On a drone's folding arm, an aluminium locking collar of about 0.15 kg slides along a 40 mm carbon tube once it is unscrewed. Something must stop it after 104 mm of travel, so that it stays near the joint and doesn't run out to the motor. The collar's end face is a ring from 41 to 51 mm in diameter. The tube's wall is only 1.5 mm and may not be drilled or scratched there, and the stop must come off with a hand tool when a collar is replaced. It works outdoors, at 240 pieces a year.

Since the tube can't be drilled there, the stop has to grip it, and a slit ring with one cross screw does that. It is sintered from PA12: softer than the carbon, so it doesn't score it, and no tool is needed for a few hundred pieces.

The ring is 9 mm wide with a 40 mm bore and a 46 mm outside. Its 3 mm wall covers the inner part of the collar's end face and is thin enough to close when the screw is tightened. A 1.5 mm slit runs down through a 10 mm thick ear below the tube. The 3.4 mm hole for an M3 screw crosses the ear 31 mm under the tube's axis, about 9 mm clear of the carbon. The ear's end is rounded so that it doesn't catch a hand. The load is only a light collar sliding against it, so friction is enough.

The model, in build123d:

```python
"""Stop ring. Keeps the loose collar near the joint; x runs along the arm."""

from build123d import *

CLEAR_M3 = 3.4
TUBE_D = 40
RING_W, RING_D, RING_SCREW_Z, EAR_W = 9, 46, -31, 10
HANGING = (Align.CENTER, Align.CENTER, Align.MAX)
Y = Vector(0, 1, 0)


def facing(point, way):
    """A place at the point whose z axis looks that way."""
    return Plane(origin=point, z_dir=way).location


with BuildPart() as ring:
    with BuildSketch(Plane.YZ):
        Circle(RING_D / 2)
    extrude(amount=RING_W / 2, both=True)
    with BuildSketch(Plane.XZ):
        with Locations((0, RING_SCREW_Z + 7)):
            SlotCenterToCenter(14, RING_W - 0.4, rotation=90)
    extrude(amount=EAR_W / 2, both=True)
    with Locations(Plane.YZ):
        Hole(TUBE_D / 2)
    Box(RING_W + 2, 1.5, 40, align=HANGING, mode=Mode.SUBTRACT)
    with Locations(facing((0, 0, RING_SCREW_Z), Y)):
        Hole(CLEAR_M3 / 2)

result = ring.part
```
